Where a flat three-core lead (cores 1.4 mm across, side by side, axis 3.1 mm above the case's underside) leaves a servo used in mud and puddles, something must seal the gap and save the lead from sharp bends, tugs and pushes. The case's end wall, 1.3 mm thick, has a notch 5.6 wide from height 1.4 up to its rim at 5, with R0.8 in the lower corners; behind it is an open-topped slot 1.1 × 8.1 mm, from height 1.2 to 5.9. A metal case with a seal closes down on the rim, and up to 7 mm may stand out from the wall. Yearly need: 100,000.

Sealing and bending both ask for something soft, so it is NBR, pressed in a shut mould with a side core for the lead's passage.

The neck is 0.2 mm larger than the notch at the sides and bottom, and stands 0.2 above the rim, so closing the case squeezes it all round and the seal finds an unbroken rim. Behind it a collar 8 wide and 1 thick drops into the slot and holds against pull as well as push.

The core passages are 1.25 mm, 0.15 under the cores, and are bonded to them; otherwise the lead could slide through and water creep along it. Outside, the body is 6.3 × 3.7 mm and 5.6 long. It tapers by 2° a side and ends in a 0.5 radius, so it grows more supple toward the free lead. The end face keeps a rim of over 0.4 mm beside the passage; a 0.9 radius would leave 0.06, too thin to mould cleanly or to last.

The model, in CadQuery:

```python
"""Cable relief. Origin: level with the case's underside, in its end face. The lead leaves toward -X."""

import cadquery as cq

BOTTOM_H = 5
WALL = 1.2
SPIGOT_PLAY = 0.15  # a side, between the metal case and what enters it
FLOAT = 0.05
LIP_H = 0.9
CORE_D = 1.4
CORE_WEB = 0.6
LEAD_Z = 3.1
LEAD_GRIP = 0.15  # the relief's passage is so much under the cores' size, and is bonded to them
RELIEF_L, RELIEF_W, RELIEF_H, RELIEF_TAPER, RELIEF_R, RELIEF_EDGE = 5.6, 6.3, 3.7, 2, 1.4, 0.5  # a larger edge radius thins the rim round the passage
NECK_W, NOTCH_Z, NECK_R, COLLAR_W, COLLAR_T, NECK_SQUEEZE = 5.6, 1.4, 0.8, 8, 1, 0.2
NECK_L = WALL + SPIGOT_PLAY + FLOAT


def relief_neck(x, grown=0):
    """The neck's section, seen along the lead: the notch in the case's wall, grown at the sides and bottom."""
    height = BOTTOM_H + LIP_H - NOTCH_Z + grown
    neck = cq.Sketch().rect(NECK_W + 2 * grown, height).vertices("<Y").fillet(NECK_R).reset()
    return cq.Workplane("YZ", origin=(x, 0, NOTCH_Z - grown + height / 2)).placeSketch(neck)


def lead_section(x):
    """The relief's passage for the three cores of the flat lead and the webs between them, seen along it."""
    cores = (
        cq.Sketch()
        .rect(2 * CORE_D, CORE_WEB)
        .rarray(CORE_D, 1, 3, 1)
        .circle((CORE_D - LEAD_GRIP) / 2)
        .reset()
        .clean()
    )
    return cq.Workplane("YZ", origin=(x, 0, LEAD_Z)).placeSketch(cores)


relief = (
    cq.Workplane("YZ", origin=(0, 0, LEAD_Z))
    .placeSketch(cq.Sketch().rect(RELIEF_W, RELIEF_H).vertices().fillet(RELIEF_R).reset())
    .extrude(-RELIEF_L, taper=RELIEF_TAPER)
    .faces("<X")
    .edges()
    .fillet(RELIEF_EDGE)
)
relief = relief.union(relief_neck(0, NECK_SQUEEZE).extrude(NECK_L))
collar = (
    cq.Workplane("YZ", origin=(NECK_L, 0, (WALL + BOTTOM_H + LIP_H) / 2))
    .rect(COLLAR_W, BOTTOM_H + LIP_H - WALL)
    .extrude(COLLAR_T)
    .edges("|X")
    .fillet(NECK_R)
)
relief = relief.union(collar)
# The neck ends just above the case's rim; the collar behind it goes on up to the top of its slot
relief = relief.cut(
    cq.Workplane(origin=(0, 0, BOTTOM_H + NECK_SQUEEZE)).box(
        NECK_L, COLLAR_W, LIP_H, centered=(False, True, False)
    )
)
relief = relief.cut(lead_section(-RELIEF_L).extrude(RELIEF_L + NECK_L + COLLAR_T))

result = relief
```
